Our drone's satellite antenna, which also holds the compass, has to stand clear of the power wiring. I need the upright that carries it.

Measured from the arm's centreline, the lower socket's floor is at 24 mm and its mouth at 38 mm. The antenna's socket opens downward at 86 mm and ends at 98 mm. Both sockets are round, 14.1 mm in bore, and have no screws; the lower one is drafted and opens to 14.3 mm at its mouth. The antenna weighs 40 g, and its cable runs outside. Someone will grab it sooner or later: allow 50 N sideways at 100 mm. Nothing magnetic, please. It lives in spray mist and is hosed down. One per drone, 5,000 a year.

The compass rules out ordinary steel, and the two sockets call for a round piece 14 mm across. Aluminium tube is sold in that size, so the mast is a sawn length of 6063-T6, anodised against the spray.

It is 74 mm long, from the floor of one socket to the end of the other, so both joints are glued over their full depth. The antenna's weight hardly matters; the hand does. 50 N acting 62 mm above the lower socket is 3.1 N m, and a 1 mm wall has a section modulus of 124 mm³, which makes 25 MPa. That is far below yield, so a thicker wall would only add weight. With the cable outside, the tube needs no holes.

The model, in build123d:

```python
"""Mast. Its top end is z = 0, which lies 98 mm above the arm's centreline; the tube runs down from there."""

import math
from build123d import *

MAST_D = 14
MAST_WALL = 1
MAST_FROM = 24
MAST_TO = 98
CUT = Mode.SUBTRACT
UP = (0, 0, 1)


def slope(degrees):
    return math.tan(math.radians(degrees))


def peg(at, d, length, way=UP, draft=0):
    """A round boss or core pin that is d across at `at` and narrows along its way."""
    plane = Plane(at, z_dir=way)
    return Solid.make_cone(d / 2, d / 2 - length * slope(draft), length, plane) if draft else Solid.make_cylinder(d / 2, length, plane)


d = MAST_D
wall = MAST_WALL
length = MAST_TO - MAST_FROM
holes = ()

with BuildPart() as tube:
    with BuildSketch():
        Circle(d / 2)
        Circle(d / 2 - wall, mode=CUT)
    extrude(amount=-length)
    for at, hole, way in holes:
        add(peg(Vector(0, 0, -at) - Vector(way) * d, hole, 2 * d, way), mode=CUT)

result = tube.part
```
